- Passes a holding brake's torque, 5.7 N m both ways, from the friction disc to a motor shaft. The disc must slide freely along it.
- Datum: the shaft's shoulder, z = 0, against which the hub is pressed; z rearwards.
- Shaft seat: 16.03 js5, 13 long, with a key 5 wide standing 2 above it.
- Disc: steel, 2.3 thick, at z 9.28 to 11.58 with the brake on. Its hole is 22.06 square, with 1 mm corner radii.
- A fixed plate with a 33 bore surrounds the hub at z 5.5 to 8.3.
- The brake's armature begins at z = 12.58 and must not be touched.
- Dry, with lining dust. One a motor, 5,000 a year.

A square drive needs only four milled flats, against a cut spline on both parts. The flats are 22 across, 0.06 less than the disc's hole, so the disc floats and rocks by about 0.35° in all. They run from z = 7 to the rear end, past both faces of the disc, with a small lead-in.

The rest stays round at 29.5, which clears the fixed plate by 1.75 mm. The 12 mm length stops 0.58 short of the armature.

The keyway points into a corner of the square. There at least 1.9 mm of steel stays beside it; under the middle of a flat only 0.7 mm would remain.

C45 bar is turned and reamed to 16 H7, which is 0.008 to 0.034 tight on the seat, so the key does not work loose. The keyway is broached through.

The part in CadQuery (millimetres):

```python
"""Brake hub. Four flats reach through the disc, each with a lead-in; the keyway points into a corner of their square."""

import cadquery as cq

LEAD_IN = 0.5  # chamfer of seats and spigots
EDGE = 0.3  # chamfer of small edges
HUB_D = 29.5
HUB_BORE = 16
HUB_LENGTH = 12
HUB_SQUARE = 22
HUB_FLATS = 5
KEY = 5
KEYWAY = 2.3
KEY_ANGLE = 45


def half_section(points):
    """The half section of a round piece, from corners (radius, z)."""
    return cq.Workplane("XZ").polyline(points).close()


def ring_section(bore, d, length, inside=EDGE, outside=EDGE):
    """A ring with chamfered edges."""
    a, b = bore / 2, d / 2
    return half_section([(a + inside, 0), (b - outside, 0), (b, outside), (b, length - outside), (b - outside, length), (a + inside, length), (a, length - inside), (a, inside)])


flat, shoulder = HUB_SQUARE / 2, HUB_LENGTH - HUB_FLATS
step = half_section([(flat, shoulder), (HUB_D, shoulder), (HUB_D, HUB_LENGTH), (flat - EDGE, HUB_LENGTH), (flat, HUB_LENGTH - EDGE)]).extrude(HUB_D / 2, both=True)
keyway = (
    cq.Workplane("XY")
    .box(HUB_BORE / 2 + KEYWAY, KEY, HUB_LENGTH, centered=(False, True, False))
    .rotate((0, 0, 0), (0, 0, 1), KEY_ANGLE)
)

hub = ring_section(HUB_BORE, HUB_D, HUB_LENGTH, LEAD_IN).revolve(360, (0, 0, 0), (0, 1, 0))
for angle in (0, 90, 180, 270):
    hub = hub.cut(step.rotate((0, 0, 0), (0, 0, 1), angle))
hub = hub.cut(keyway)

result = hub
```
